Four AAA cells sit in the belly of a classroom robot and are changed from below. Design the cover.

Datum: middle of the cover's face that meets the shell, z up. The opening is 25.8 x 97.8 mm, long side along y. The cells lie along y in two rows at x ±5.8, undersides at z 1.85, in a holder whose edge is at z 1.0. They weigh 48 g together and must stay put when the robot is turned over or shaken. M3 threads stand at (±18.5, 0), from z 4 to z 8, each above a round recess 7 mm across.

Safety rules: it opens only with a tool, and its screws stay with it. The ground is at z -17.5, and nothing may hang below z -5.5. 200 a year.

Two M3 x 10 screws at mid-length hold the hatch. Each passes a 3.4 mm hole and is kept by a push-on washer that hides in the shell's recess, so it can't be lost. Plate and screw heads together hang down 4.9 mm.

The plate is 2.5 mm thick and laps the long sides of the opening by 3 mm; two round ears carry the screws. A rim 0.75 mm high enters the opening with 0.2 mm a side and centres it.

Its ends are nearly 49 mm from the screws, so they need stiffness. Inside, the plate is hollowed to 1.5 mm, and two ribs run along under the cells. Their tops are at z 1.75, only 0.1 mm below the cells, so they also keep the cells in the holder.

It is printed in PLA on its outer face, with rim and ribs upward, so nothing needs support. The bevelled ends slide over small steps on the ground.

CAD program (OpenSCAD, mm):

```openscad
// Battery hatch. Closes the battery well from below, centred by its rim. Origin: middle of the face that meets the tub

$fn = 96;

PUSH = 0.2;
PLAY = 0.4;
MOUTH = 0.3;
CLEAR_M3 = 3.4;
FLOOR = 1.5;
HOLDER_L = 97;
HOLDER_W = 25;
CELL_X = 5.8;
WELL_X = HOLDER_W / 2 + PLAY;
WELL_Y = HOLDER_L / 2 + PLAY;
WELL_WALL = 1.6;
HATCH_T = 2.5;
HATCH_LAP = 3;
HATCH_RIM = 0.75;
HATCH_BEVEL = 2;
HATCH_SCREW_X = 18.5;
HATCH_EAR = 10.5;
// two ribs stiffen the hatch and keep the cells in their troughs
HATCH_RIB_W = 2;
HATCH_RIB_H = 1.75;

length = 2 * (WELL_Y - PUSH);
eps = 0.01;

// box centred in x and y, standing on z = 0
module block(x, y, z) {
    linear_extrude(z) square([x, y], center = true);
}

module plate() {
    rotate([90, 0, 90])
        linear_extrude(2 * (WELL_X + HATCH_LAP), center = true)
            polygon([
                [-length / 2, 0],
                [-length / 2, HATCH_BEVEL - HATCH_T],
                [HATCH_BEVEL - length / 2, -HATCH_T],
                [length / 2 - HATCH_BEVEL, -HATCH_T],
                [length / 2, HATCH_BEVEL - HATCH_T],
                [length / 2, 0]
            ]);
}

module ears() {
    translate([0, 0, -HATCH_T])
        linear_extrude(HATCH_T)
            hull()
                for (x = [-HATCH_SCREW_X, HATCH_SCREW_X])
                    translate([x, 0]) circle(d = HATCH_EAR);
}

module rim() {
    width = 2 * (WELL_X - PUSH);
    hull() {
        translate([0, 0, -eps])
            block(width, length, HATCH_RIM - MOUTH + eps);
        block(width - 2 * MOUTH, length - 2 * MOUTH, HATCH_RIM);
    }
}

difference() {
    union() {
        plate();
        ears();
        rim();
    }
    for (x = [-HATCH_SCREW_X, HATCH_SCREW_X])
        translate([x, 0, -HATCH_T - eps])
            cylinder(d = CLEAR_M3, h = HATCH_T + 2 * eps);
    translate([0, 0, FLOOR - HATCH_T])
        block(2 * (WELL_X - PUSH - WELL_WALL), length - 2 * HATCH_LAP, HATCH_T);
}

for (x = [-CELL_X, CELL_X])
    translate([x, 0, FLOOR - HATCH_T - eps])
        block(HATCH_RIB_W, length - 2 * HATCH_LAP, HATCH_T - FLOOR + HATCH_RIB_H + eps);
```
